Bed of a bench taping machine; it locates a tape track above and its width drive below. Datum: middle of the top face, x along the tape, y rearward, mm.
- Fixed rail on top, at y 5: M4 at x −334, −140, 15, 170, 325; dowels at x −322 and 337.
- Seats below, each with two M4 at ±15 in x and a 4 mm dowel: x −140 and 230 at y −120.2 and 12.2; x −34 at y −120.2 and 32.
- Necks 11 × 25 pass through at x −140, −34 and 230; their centres travel from y −86.7 to −21.3.
- The rail lock's jaw reaches 11 down into the deck, at x 330 to 340 and 16 long in y; its centre travels from y −107.2 to −41.8. It pulls on the deck toward +x.
- Cylinders need x −288 to −210, y −116 to 75 open.
- Tape pockets, y −69 to −9, hang 4 below the top.
- Sheet flanges lie flush with the top: 3 thick beyond x ±344, 2 thick beyond y ±126.
- Cabinet face at y 121, left of x −174: M5 at x −335, −265 and −195, 6 below the top.
- Flange screws: M4 at x ±353, y −117, 45 and 110; M3 at y −133, x −300, −100, 100 and 300, and at y 133, x −160, −110, −70, 130 and 330.
- Also on top: roller posts, M4 at x −338 and −318, y −119 and 54.2; table support, M4 at x 31 and 236, y 96.
- Also below: middle rib, M4 at x −95, y −115, 60 and 110; two valves, M3 at x 314, y −28, −12, 92 and 108.
- Small fittings take the M3 and M4 holes that the program names.
- 150 a year.

The deck has to hold rail and guides parallel, so all their dowel holes belong in one piece, reamed in one clamping. I mill it from 12 mm 6061 plate and anodise it; at 150 a year no casting pattern pays.

- **Thickness.** The M5 threads enter the rear edge, and 12 mm leaves 3.5 mm of metal on each side of them.
- **Trough.** 62 mm wide and 4.5 mm deep over the full length, it clears the pockets by 0.5 mm below and 1 mm at each side. 7.5 mm of plate remains.
- **Slots.** Three slots 13 mm wide give each neck 1 mm a side. Their straight part is 90.4 mm long: the neck's 25 mm plus 65.4 mm of travel.
- **Dowels.** The rail's far dowel has a slot along x, so an error in hole spacing can't bind it.
- **Rebates.** Steps 3 mm deep at the ends and 2 mm at the sides take the sheet flanges flush.
- **Cabinet.** The rear left edge is cut back to y 121.

The part in CadQuery (millimetres):

```python
"""Deck. Origin: middle of the top face."""

import cadquery as cq

PITCH = {3: 0.5, 4: 0.7, 5: 0.8, 6: 1, 8: 1.25, 12: 1.75}
CLEAR = {3: 3.4, 4: 4.5, 5: 5.5, 6: 6.6}
CAP_D = {3: 5.5, 4: 7, 5: 8.5, 6: 10}
RUN = 0.04  # play of a sliding fit
DOWEL_D = 4
BASE_Z = 40
BASE_H = 88
DECK_Z = BASE_Z + BASE_H
DECK_X, DECK_Y, DECK_T = 361.5, 140, 12
SIDE_T = 2
SIDE_TOP_Y = 126
END_T = 3
END_TOP_X = 344
RIB_X = -95
RIB_SCREWS_Y = (-115, 60, 110)
WINDOW = (-288, -210, -116, 75)  # the cylinders and the heads' lead tubes reach through the deck here
SIDE_SCREW_Y = 133
FRONT_SCREWS_X, REAR_SCREWS_X, SHORT_SCREWS_X = (-300, -100, 100, 300), (-70, 130, 330), (-160, -110)
END_SCREW_X, END_SCREWS_Y = 353, (-117, 45, 110)
TAPE_W, TAPE_MIN, TAPE_PLAY = 72, 8, 0.4
HOLE_EDGE = 1.75
TAPE_FLANGE, FRONT_FLANGE = 3, 1.8
RAIL_W = 25
RAIL_H = 27
RAIL_TOP = DECK_Z + RAIL_H
GROOVE_H = 1
TAPE_Z = RAIL_TOP - GROOVE_H
REAR_Y = -6
FRONT_Y = REAR_Y - TAPE_W + TAPE_FLANGE + FRONT_FLANGE
LANE_Y = REAR_Y + TAPE_FLANGE - TAPE_W / 2
RAIL_FRONT = FRONT_Y - RAIL_W
WIDTH_RANGE = (-1, TAPE_W + TAPE_PLAY - TAPE_MIN)  # the groove goes from 73.4 to 8
TRAVEL = WIDTH_RANGE[1] - WIDTH_RANGE[0]
POCKET_W, POCKET_H = 60, 30  # the largest pockets of EIA-481 tape this wide
TROUGH_Y, TROUGH_Z = [LANE_Y + s * (POCKET_W / 2 + 1) for s in (-1, 1)], TAPE_Z - POCKET_H - 0.5
TROUGH_CAP_SCREWS = (-18, 18)
HOLE_V = TAPE_FLANGE - HOLE_EDGE
RAIL_SCREWS_X = (-334, -140, 15, 170, 325)
RAIL_SCREW_V = 11
RAIL_DOWELS_X = (-322, 337)
NECK_W = 11
SUPPORT_Y = 108
SUPPORT_FOOT_X = (31, 236)
SUPPORT_HOLE = 12
LEAD_X = -34
GUIDES_X = (-140, 230)
CARRIAGE_L = 57
CARRIAGE_Y = FRONT_Y - RAIL_W / 2
SEAT_T = 10
SEAT_SCREWS = (-15, 15)
SEAT_SINK = 4.5
FRONT_SEAT_Y = CARRIAGE_Y + WIDTH_RANGE[0] - (CARRIAGE_L + SEAT_T) / 2
REAR_SEAT_Y = CARRIAGE_Y + WIDTH_RANGE[1] + (CARRIAGE_L + SEAT_T) / 2
LEAD_SEAT_Y = 32
LOCK_T = 16
JAW_X = 340
JAW_T = 10
LOCK_Y = RAIL_FRONT - LOCK_T / 2
ROCK_X = -328
POSTS_Y = (-119, 54.2)
POST_SCREWS = (-10, 10)
COUNTER_X = -124.5
EYE_SCREWS = ((-5, 6), (5, 6))
CAB_X0 = -466
CAB_W = 292
CAB_Y = 121
CAB_X1 = CAB_X0 + CAB_W
CAB_DECK_SCREWS_X = (-335, -265, -195)
VALVE_X, VALVES_Y = 305, (-20, 100)
TEES_AT = ((-235, 102), (-305, 113))
TEE_HOLE = 7.5
SUPPLY_LINE_Y = -130
FILTER_X = 95
FILTER_SCREWS = ((-10, -15), (10, -15))
CABLE_CLIP_REACH = 9
PLUGS_AT = ((-168, 72, -35), (-185, -30, 0))
PLUG_CLIPS = 48
DECK_EARTH_AT = (-125, 70)
VALVE_HX = 8  # mounting holes, each side of the middle
VALVE_HY = -9.0  # mounting holes, from the spool's axis towards the outlets; negative towards the supply


def block(x0, x1, y0, y1, z0, z1):
    middle = ((x0 + x1) / 2, (y0 + y1) / 2, (z0 + z1) / 2)
    return cq.Workplane("XY", origin=middle).box(abs(x1 - x0), abs(y1 - y0), abs(z1 - z0))


def tap(places, m, depth):
    """Blind threads, with the tap drill three pitches deeper."""
    thread = places.circle(m / 2).extrude(depth)
    drill = places.circle((m - PITCH[m]) / 2).extrude(depth + 3 * PITCH[m])
    return thread.union(drill)


ROD_SEATS = [(x, y) for x in GUIDES_X for y in (FRONT_SEAT_Y, REAR_SEAT_Y)]
SCREW_SEATS = [(LEAD_X, y) for y in (FRONT_SEAT_Y, LEAD_SEAT_Y)]
RAIL_DOWELS = [(x, REAR_Y + RAIL_SCREW_V) for x in RAIL_DOWELS_X]
PLUG_LANES = [cq.Location((x, y, 0), (0, 0, 1), turn) for x, y, turn in PLUGS_AT]
LOOM_CLIPS = [
    (lane * cq.Location((CABLE_CLIP_REACH, s * PLUG_CLIPS, 0))).toTuple()[0][:2]
    for lane in PLUG_LANES
    for s in (-1, 1)
]

notch = CAB_X1 + 0.5
part = (
    cq.Workplane("XY")
    .polyline([
        (-DECK_X, -DECK_Y),
        (DECK_X, -DECK_Y),
        (DECK_X, DECK_Y),
        (notch + 4, DECK_Y),
        (notch + 4, CAB_Y),
        (-DECK_X, CAB_Y),
    ])
    .close()
    .extrude(-DECK_T)
    .edges(cq.selectors.NearestToPointSelector((notch + 4, CAB_Y, -DECK_T / 2)))
    .fillet(3.5)
)
for s in (-1, 1):  # rebates for the flanges of the side and end plates
    part = part.cut(block(-DECK_X, DECK_X, s * (SIDE_TOP_Y - 0.5), s * DECK_Y, -SIDE_T, 0))
    part = part.cut(block(s * (END_TOP_X - 0.5), s * DECK_X, -DECK_Y, DECK_Y, -END_T, 0))
part = part.cut(block(-DECK_X, DECK_X, *TROUGH_Y, TROUGH_Z - DECK_Z, 0))  # trough for deep pockets
part = part.cut(block(*WINDOW, -DECK_T, 0).edges("|Z").fillet(6.5))

part = (
    part.pushPoints([(x, CARRIAGE_Y + sum(WIDTH_RANGE) / 2) for x in (*GUIDES_X, LEAD_X)])
    .slot2D(TRAVEL + RAIL_W + NECK_W + 2, NECK_W + 2, 90)
    .cutBlind(-DECK_T)
    # for the lock's jaw
    .pushPoints([(JAW_X + RUN - (JAW_T + 1) / 2, LOCK_Y + sum(WIDTH_RANGE) / 2)])
    .slot2D(TRAVEL + LOCK_T + JAW_T + 1, JAW_T + 1, 90)
    .cutBlind(-DECK_T)
    # for the rail's far dowel
    .pushPoints(RAIL_DOWELS[1:])
    .slot2D(3 + DOWEL_D + RUN, DOWEL_D + RUN)
    .cutBlind(-DECK_T)
)

seats = [(seat_x + x, y) for seat_x, y in ROD_SEATS + SCREW_SEATS for x in SEAT_SCREWS]
part = (
    part.pushPoints(seats + [(RIB_X, y) for y in RIB_SCREWS_Y])
    .cboreHole(CLEAR[4], CAP_D[4] + 1, SEAT_SINK)
    .pushPoints([(ROCK_X + x, y) for y in POSTS_Y for x in POST_SCREWS])
    .hole(CLEAR[4])
    .pushPoints(
        [(x, -SIDE_SCREW_Y) for x in FRONT_SCREWS_X]
        + [(x, SIDE_SCREW_Y) for x in REAR_SCREWS_X + SHORT_SCREWS_X]
    )
    .hole(3)
    .pushPoints(
        [(x, REAR_Y + RAIL_SCREW_V) for x in RAIL_SCREWS_X]
        + [(x, SUPPORT_Y - SUPPORT_HOLE) for x in SUPPORT_FOOT_X]
    )
    .hole(4)
    .pushPoints([(s * END_SCREW_X, y) for s in (-1, 1) for y in END_SCREWS_Y])
    .hole(4)
    .pushPoints([(VALVE_X - VALVE_HY, y + s * VALVE_HX) for y in VALVES_Y for s in (-1, 1)])
    .hole(3)
    # cable clips and tees
    .pushPoints(LOOM_CLIPS + [(x + TEE_HOLE, y - TEE_HOLE) for x, y in TEES_AT])
    .hole(3)
    # air filter
    .pushPoints([(FILTER_X + x, SUPPLY_LINE_Y - y) for x, y in FILTER_SCREWS])
    .hole(3)
    # trough cap
    .pushPoints([(END_SCREW_X, LANE_Y + y) for y in TROUGH_CAP_SCREWS])
    .hole(3)
    # earth point
    .pushPoints([DECK_EARTH_AT])
    .hole(4)
    # the counter's emitter
    .pushPoints([(COUNTER_X + x, REAR_Y + HOLE_V + y) for x, y in EYE_SCREWS])
    .hole(3)
    # dowels
    .pushPoints(ROD_SEATS + SCREW_SEATS + RAIL_DOWELS[:1])
    .hole(DOWEL_D)
)

cab_screws = cq.Workplane("XZ", origin=(0, CAB_Y, -DECK_T / 2)).pushPoints([(x, 0) for x in CAB_DECK_SCREWS_X])
part = part.cut(tap(cab_screws, 5, 13.5))

result = part
```
